Design the shaft of a 1 kW servo motor, running at up to 3000 rpm with 14.3 N m peak torque. Stations count rearward from the mounting face. The output end is 22 h6 from −55 to −8 mm, with an 8 mm keyway 36 mm long, open at the end, its floor 18 mm from the far side, an M3 key screw at −25 mm and an M6 thread 20 mm deep. An oil seal for 25 mm runs at −4 mm. Bearings sit at 3 to 18 mm (25 bore, held in front by a 1.2 mm circlip) and at 90 to 104 mm (20 bore). Rotor sheets and end rings with a 28 mm bore fill 30 to 81 mm; the sheets, from 33 to 78 mm, have a 4 mm tongue reaching in to 12.9 mm from the axis. An encoder hub with a 1:10 taper, 9 mm at its wide end, starts at 111.5 mm and is drawn on by an M4 screw. The load is 490 N across at −37 mm and 98 N along either way.

C45 bar is turned from both ends, the keyways are milled, and journals and taper are ground between the shaft's own centres, so they run true to one another.

A 32 mm collar from 18 to 30 mm is the stop for the front bearing on one side and the rotor on the other. From there the diameters fall toward each end, so everything slides on from its own side. Journals are 25.01 and 20.01 mm for a light press. The rotor seat is 28.06 mm. The seal track is 24.96 mm, so the bearing passes over it freely.

The tongue's keyway has its floor 12.7 mm from the axis, above the 25 mm shoulder behind it, so the cutter runs out freely to the rear.

At the circlip groove, 23.9 mm across, 490 N × 40 mm gives 14.6 MPa. Even four times that for the notch is modest for C45.

The M6 hole ends short of the key screw's hole. The taper is 14 mm long, with an M4 thread in its end.

The part in build123d (millimetres):

```python
"""Shaft."""

from math import radians, tan
from build123d import *

STACK_AT = 33
STACK = 45
FRONT_BEARING_AT = 3
REAR_BEARING_AT = 90
FRONT_BEARING = (25, 52, 15)
REAR_BEARING = (20, 47, 14)
LEAD_IN = 0.5
PITCH = {2: 0.4, 2.5: 0.45, 3: 0.5, 4: 0.7, 6: 1}
DRILL_POINT = 140
SHAFT_END, SHAFT_OUT, SHAFT_USABLE, SHAFT_TAP = 21.99, 55, 47, (6, 20, 24)
KEY_WIDE, KEY_HIGH, KEY_LONG, KEYWAY_FLOOR = 8, 7, 36, 7
KEY_SCREW_AT = -25
KEY_TAP = (3, 5.5, 7)
SEAL_TRACK = 24.96
BEARING_GRIP = 0.01
CLIP_GROOVE_D = 23.9
CLIP_GROOVE = 1.3
COLLAR_D, CORE_BORE, CORE_GRIP, REAR_SHOULDER_D, NECK_D = 32, 28, 0.06, 25, 16
TONGUE_WIDE = 4
TONGUE_PLAY = 0.05
CORE_KEYWAY_FLOOR = 12.7
TAPER_AT, TAPER_D, TAPER_LONG, TAPER, TAIL_TAP = 111.5, 9, 14, 1 / 10, (4, 10, 13)
RING_THICK = 3
STACK_END = STACK_AT + STACK


def outline(points):
    """A sketch from corners (x, y) or (x, y, radius)."""
    if sum(a[0] * b[1] - b[0] * a[1] for a, b in zip(points, points[1:] + points[:1])) < 0:
        points = points[::-1]
    with BuildSketch() as sketch:
        Polygon(*[p[:2] for p in points], align=None)
        for radius in sorted({p[2] for p in points if p[2:] and p[2]}):
            spots = [Vector(p[:2]) for p in points if p[2:] == (radius,)]
            fillet([v for v in sketch.vertices() if any((Vector(v) - s).length < 1e-5 for s in spots)], radius)
    return sketch.sketch


def section(points):
    """A half section (r, z) to revolve about z."""
    return Plane.XZ * outline(points)


def drilled(d, depth):
    """A blind hole with its drill point, from z = 0 downward."""
    with BuildPart() as hole:
        revolve(section([(0, 0), (d / 2, 0), (d / 2, -depth), (0, -depth - d / 2 / tan(radians(DRILL_POINT / 2)))]), Axis.Z)
    return hole.part


def tapped(d, thread, depth):
    with BuildPart() as hole:
        add(drilled(d - PITCH[d], depth))
        Cylinder(d / 2, thread, align=HANGING)
    return hole.part


HANGING = (Align.CENTER, Align.CENTER, Align.MAX)
FLIP = Rot(180, 0, 0)
FRONT_BEARING_END = FRONT_BEARING_AT + FRONT_BEARING[2]
CORE_SEAT_AT, CORE_SEAT_END = STACK_AT - RING_THICK, STACK_END + RING_THICK
REAR_JOURNAL_END = REAR_BEARING_AT + REAR_BEARING[2] + 0.5
SHAFT_TAIL = TAPER_AT + TAPER_LONG
FRONT_JOURNAL, REAR_JOURNAL, CORE_SEAT = FRONT_BEARING[0] + BEARING_GRIP, REAR_BEARING[0] + BEARING_GRIP, CORE_BORE + CORE_GRIP
CLIP_AT = FRONT_BEARING_AT - CLIP_GROOVE
SHAFT_SHOULDER = SHAFT_USABLE - SHAFT_OUT


def taper_r(x):
    return (TAPER_D - (x - TAPER_AT) * TAPER) / 2


SHAFT_FRONT = [(SHAFT_END / 2 - 0.8, -SHAFT_OUT), (SHAFT_END / 2, 0.8 - SHAFT_OUT), (SHAFT_END / 2, SHAFT_SHOULDER), (SEAL_TRACK / 2 - 0.6, SHAFT_SHOULDER), (SEAL_TRACK / 2, SHAFT_SHOULDER + 1.5),
               (SEAL_TRACK / 2, CLIP_AT + 0.5), (FRONT_JOURNAL / 2, CLIP_AT + 0.7), (FRONT_JOURNAL / 2, FRONT_BEARING_END), (COLLAR_D / 2 - 0.3, FRONT_BEARING_END), (COLLAR_D / 2, FRONT_BEARING_END + 0.3), (COLLAR_D / 2, CORE_SEAT_AT)]
SHAFT_REAR = [(taper_r(SHAFT_TAIL) - 0.3, SHAFT_TAIL), (taper_r(SHAFT_TAIL - 0.3), SHAFT_TAIL - 0.3), (taper_r(TAPER_AT - 1), TAPER_AT - 1), (NECK_D / 2 - 0.3, TAPER_AT - 1), (NECK_D / 2, TAPER_AT - 1.3),
              (NECK_D / 2, REAR_JOURNAL_END), (REAR_JOURNAL / 2 - LEAD_IN, REAR_JOURNAL_END), (REAR_JOURNAL / 2, REAR_JOURNAL_END - LEAD_IN), (REAR_JOURNAL / 2, REAR_BEARING_AT),
              (REAR_SHOULDER_D / 2 - 0.3, REAR_BEARING_AT), (REAR_SHOULDER_D / 2, REAR_BEARING_AT - 0.3), (REAR_SHOULDER_D / 2, CORE_SEAT_END + 1.5), (CORE_SEAT / 2 - LEAD_IN, CORE_SEAT_END + 1.5),
              (CORE_SEAT / 2, CORE_SEAT_END), (CORE_SEAT / 2, CORE_SEAT_AT)]
SHAFT_CENTRE, TAIL_CENTRE = 7.4, 4.6  # mouths of the 60 degree centres
CORE_KEYWAY = TONGUE_WIDE + TONGUE_PLAY

with BuildPart() as shaft:
    revolve(section([(0, -SHAFT_OUT)] + SHAFT_FRONT + SHAFT_REAR[::-1] + [(0, SHAFT_TAIL)]), Axis.Z)
    revolve(section([(CLIP_GROOVE_D / 2, CLIP_AT), (COLLAR_D, CLIP_AT), (COLLAR_D, FRONT_BEARING_AT), (CLIP_GROOVE_D / 2, FRONT_BEARING_AT)]), Axis.Z, mode=Mode.SUBTRACT)
    with BuildSketch(Plane((0, KEYWAY_FLOOR, -SHAFT_OUT), x_dir=(0, 0, 1), z_dir=(0, 1, 0))):
        SlotOverall(2 * KEY_LONG, KEY_WIDE)
    extrude(amount=KEY_HIGH, mode=Mode.SUBTRACT)
    with BuildSketch(Plane((0, CORE_KEYWAY_FLOOR, REAR_BEARING_AT), x_dir=(0, 0, 1), z_dir=(0, 1, 0))):
        SlotCenterToCenter(2 * (REAR_BEARING_AT - STACK_AT), CORE_KEYWAY)
    extrude(amount=KEY_HIGH, mode=Mode.SUBTRACT)
    with Locations(Plane((0, KEYWAY_FLOOR, KEY_SCREW_AT), z_dir=(0, 1, 0))):
        add(tapped(*KEY_TAP), mode=Mode.SUBTRACT)
    for end, thread, mouth in ((Pos(0, 0, -SHAFT_OUT) * FLIP, SHAFT_TAP, SHAFT_CENTRE), (Pos(0, 0, SHAFT_TAIL), TAIL_TAP, TAIL_CENTRE)):
        with Locations(end):
            add(tapped(*thread), mode=Mode.SUBTRACT)
            Cone(0, mouth / 2, mouth / 2 / tan(radians(30)), align=HANGING, mode=Mode.SUBTRACT)

result = shaft.part
```
